A slide table's return stroke is set by an M12 x 1.25 stop bolt, and this part holds it behind the body. Widths are from the centre line, positive toward the air ports; heights are from the table face.

- Body's rear face: M5 threads at widths −30, 0 and 30, each at heights 26 and 44. 3 mm dowels stand out 4 mm at (0, 35) and (34.5, 47).
- Bolt axis: width 32.5, height 11.5, square to that face. The body ends above it, at about height 20.
- Load: 1,300 N, pushing the bolt rearward.
- A 5.6 mm screw head on the moving table reaches the rear-face plane at (19, 14.5) and must stay clear.
- Switch cables leave the rear face at width −30.
- Room: heights 0 to 50, width up to 45, 15 mm deep.
- Workshop air; 4,000 a year.

The bolt sits below the body, so the part is a plate on the rear face with a leg reaching down. Both are 12 mm thick, so the bolt's thread is 12 mm long. The leg starts at width 22, just clear of the moving screw head, and is 21 mm wide. At its root the load bends it with 1,300 × 8.5 = 11 N m, about 22 MPa. Across the lower screw's counterbore, 1,300 × 14.5 = 19 N m on the leg's remaining 12 mm of width gives about 65 MPa, still low for 6061. A 4.5 mm fillet eases the inner corner.

The load tries to tip the plate off the body about its top edge: 1,300 × 38 = 49 N m. The lower screw at width 30, nearest the bolt, takes most of it, about 2 kN. Four M5 screws at widths 0 and 30 hold the plate; their heads are sunk 5 mm. It ends at width −7 and leaves the cables free. Two slip-fit holes take the dowels. The part is milled from flat bar and anodised.

The part in CadQuery (millimetres):

```python
"""Rear bracket.

Origin on the body's rear face, at width 0 and height 35. X points forward into the body, Y along the widths, Z along the heights.
HEIGHT, BORE_Z and STOP_Z are measured from the table face."""

import math
import cadquery as cq

DRILL_POINT = 140
HEIGHT = 50
BORE_Z = 35
MOUNT_Z = HEIGHT - BORE_Z
REAR_PITCH_Y, REAR_PITCH_Z = 30, 9
REAR_SPOTS = [(y, z) for y in (-REAR_PITCH_Y, 0, REAR_PITCH_Y) for z in (-REAR_PITCH_Z, REAR_PITCH_Z)]
MOUTH = 0.3                      # lead-in chamfer
DOWEL_SLIP_D, DOWEL_SLIP_DEPTH = 3.05, 5
BRACKET_DOWELS = [(0, 0), (34.5, 12)]
BRACKET_T, BRACKET_YS, BRACKET_LEG_Y = 12, (-7, 43), 22          # the leg's inner side
BRACKET_TOP, BRACKET_WAIST, BRACKET_FOOT = MOUNT_Z - 0.5, -15, -33
BRACKET_CHAMFER, BRACKET_FILLET = 2, 4.5
BRACKET_SCREWS = [(y, z) for y, z in REAR_SPOTS if y >= 0]
SCREW_HOLE_D, SCREW_SINK_D, SCREW_SINK_DEPTH = 5.5, 9, 5
STOP_Y, STOP_Z = 32.5, 11.5
STOP_D = 12


def point_length(d):
    return d / 2 / math.tan(math.radians(DRILL_POINT / 2))


bracket = (
    cq.Workplane("YZ")
    .polyline([
        (BRACKET_YS[0], BRACKET_TOP),
        (BRACKET_YS[0], BRACKET_WAIST),
        (BRACKET_LEG_Y, BRACKET_WAIST),
        (BRACKET_LEG_Y, BRACKET_FOOT),
        (BRACKET_YS[1], BRACKET_FOOT),
        (BRACKET_YS[1], BRACKET_TOP),
    ])
    .close()
    .extrude(-BRACKET_T)
    .edges("|X").edges("<Z").chamfer(BRACKET_CHAMFER)
)

# screw holes and the stop's thread, from the rear; this plane's coordinates are (z, y)
rear = cq.Workplane("ZY", origin=(-BRACKET_T, 0, 0))
bracket = (
    bracket.copyWorkplane(rear)
    .pushPoints([(z, y) for y, z in BRACKET_SCREWS])
    .cboreHole(SCREW_HOLE_D, SCREW_SINK_D, SCREW_SINK_DEPTH)
    .copyWorkplane(rear)
    .pushPoints([(STOP_Z - BORE_Z, STOP_Y)])
    .hole(STOP_D)
    .faces("<X").edges("%CIRCLE").chamfer(MOUTH)
)

# the corner between the waist and the leg
bracket = (
    bracket.edges("|X")
    .edges(cq.selectors.NearestToPointSelector((-BRACKET_T / 2, BRACKET_LEG_Y, BRACKET_WAIST)))
    .fillet(BRACKET_FILLET)
)

# dowel holes, from the front
r = DOWEL_SLIP_D / 2
dowel_hole = (
    cq.Workplane("XY")
    .polyline([
        (0, 0),
        (0, r + MOUTH),
        (-MOUTH, r),
        (-DOWEL_SLIP_DEPTH, r),
        (-DOWEL_SLIP_DEPTH - point_length(DOWEL_SLIP_D), 0),
    ])
    .close()
    .revolve(360, (0, 0, 0), (1, 0, 0))
)
for y, z in BRACKET_DOWELS:
    bracket = bracket.cut(dowel_hole.translate((0, y, z)))

result = bracket
```
